A vibrating roller gets its 20 kN from two equal weights on one shaft at 4,200 rpm, so 400 a year are wanted. Each sits on a flat 20 mm from the shaft's axis and 108.4 mm long, with two M12 threads 56 mm apart along the shaft. The shaft is 55 mm thick and turns in a tube of 127.7 mm bore with a little oil in the bottom, which the weights must dip into and splash. With its screws, each weight has to bring about 0.056 kg m about the axis; 0.004 of that makes up for the metal missing at the flat.

A rectangular block does this with stock material: S235 bright flat, 70 × 30, sawn to 108 long. It isn't stocked 64 wide, so one edge is milled down to that; besides this only the ends and holes need work. The length fills the shaft's flat with 0.4 to spare.

Solid, it weighs 1.63 kg with its centre 35 mm from the axis, or 0.057 kg m. The holes take a little away and the screws give most of it back, which leaves 0.056. At 440 rad/s that pulls 10.8 kN, or 5.4 kN on each M12.

The outer corners run at a radius of √(50² + 32²) = 59.4 mm, 4.5 inside the tube. So that nothing stands out further, the screw heads sink into 20 mm counterbores, 12 deep, with 18 mm of steel left under them.

The model, in build123d:

```python
"""Eccentric weight. z = 0 lies on the shaft's flat, 20 from the shaft's axis; x runs along the shaft."""

from build123d import *

NEAR, FAR = -1, 1
SIDES = (NEAR, FAR)
CLEAR = {3: 3.4, 4: 4.5, 5: 5.5, 6: 6.6, 8: 9, 10: 11, 12: 13.5, 16: 17.5}
WEIGHT = (64, 30, 108)
WEIGHT_SCREWS = 56
WEIGHT_SINK = (20, 12)
BASE = (Align.CENTER, Align.CENTER, Align.MIN)

with BuildPart() as p:
    wide, high, long = WEIGHT
    Box(long, wide, high, align=BASE)
    with Locations(*[(s * WEIGHT_SCREWS / 2, 0, high) for s in SIDES]):
        CounterBoreHole(CLEAR[12] / 2, WEIGHT_SINK[0] / 2, WEIGHT_SINK[1])

result = p.part
```
